When a lift carriage overruns, a pair of these meets the end buffers, one at the top and one at the bottom, with up to 28 kN. Each stands out from the back of the carriage plate, which is 24.5 mm thick and gives room for two M16 screws 56 mm apart in height; the buffer's axis is 165.5 mm from that plate, and its barrel, 65 mm long, is 72 mm across at rest and bulges further as it is squeezed, by up to 31 mm. The bracket of a cable chain sits 223.5 mm from the plate, on two M6 screws, also 56 mm apart, that reach 11 mm past it, and a side plate ties the pair together 215 mm apart; 40 are needed a year.

The bar is a short cantilever that a buffer hits on its flat face, and solid flat bar suits it. A 100 x 80 mm S355 section is sawn to length and faced to 223.5 mm, so its free end is also the chain's seat.

The 80 mm width covers the buffer's 72 mm barrel at rest with 4 mm to spare on each side. Squeezed from 65 to 34 mm, the same rubber spreads to about 90 mm, so at full stroke some 5 mm of it hangs over each side; the push stays centred on the bar. The 100 mm depth lies along the push: 28 kN x 165.5 mm gives 35 MPa in the bar. It also leaves 22 mm of steel outside each M16 axis.

The M16 threads are blind, 30 mm deep, and the M6 threads are 14 mm deep for screws that reach 11. Both bars have both sets, though only one carries the chain, so there is one part to make and no wrong one to fit.

The model, in CadQuery:

```python
"""Striker bar. Along Z: M16 in the end at the carriage plate, M6 for the chain in the other."""

import cadquery as cq

PITCH = {4: 0.7, 5: 0.8, 6: 1, 8: 1.25, 10: 1.5, 12: 1.75, 16: 2, 20: 2.5}
GROUND = 0.5  # what grinding takes off a plate's two faces together, or off a pad
GUIDE_35_TOP = 48
LIFT_CHAIN_HEIGHT = 64
COLUMN_FRONT = -288
LIFT_PAD_T = 25 - GROUND
LIFT_SEAT = COLUMN_FRONT - LIFT_PAD_T
STRIKER_W = 80
STRIKER_H = 100
STRIKER_HOLES = (-28, 28)
STRIKER_THREADS = {16: 30, 6: 14}  # thread: depth
LIFT_CHAIN_MOVING_Y = -105
LIFT_PLATE_Y = LIFT_SEAT - GUIDE_35_TOP
STRIKER_L = LIFT_CHAIN_MOVING_Y - LIFT_CHAIN_HEIGHT / 2 - LIFT_PLATE_Y


def blind_thread(thread, depth):
    """A blind thread with its drilled run-out and the drill's point, down from z = 0."""
    core, drilled = thread - PITCH[thread], depth + 3 * PITCH[thread]
    return (
        cq.Workplane("XZ")
        .polyline([(0, 0), (thread / 2, 0), (thread / 2, -depth), (core / 2, -depth), (core / 2, -drilled), (0, -drilled - 0.3 * core)])
        .close()
        .revolve(360, (0, 0, 0), (0, 1, 0))
    )


bar = cq.Workplane("XY").box(STRIKER_W, STRIKER_H, STRIKER_L, centered=(True, True, False))
plate_thread = blind_thread(16, STRIKER_THREADS[16]).rotate((0, 0, 0), (1, 0, 0), 180)
chain_thread = blind_thread(6, STRIKER_THREADS[6])
for y in STRIKER_HOLES:
    bar = bar.cut(plate_thread.translate((0, y, 0)))
    bar = bar.cut(chain_thread.translate((0, y, STRIKER_L)))

result = bar
```
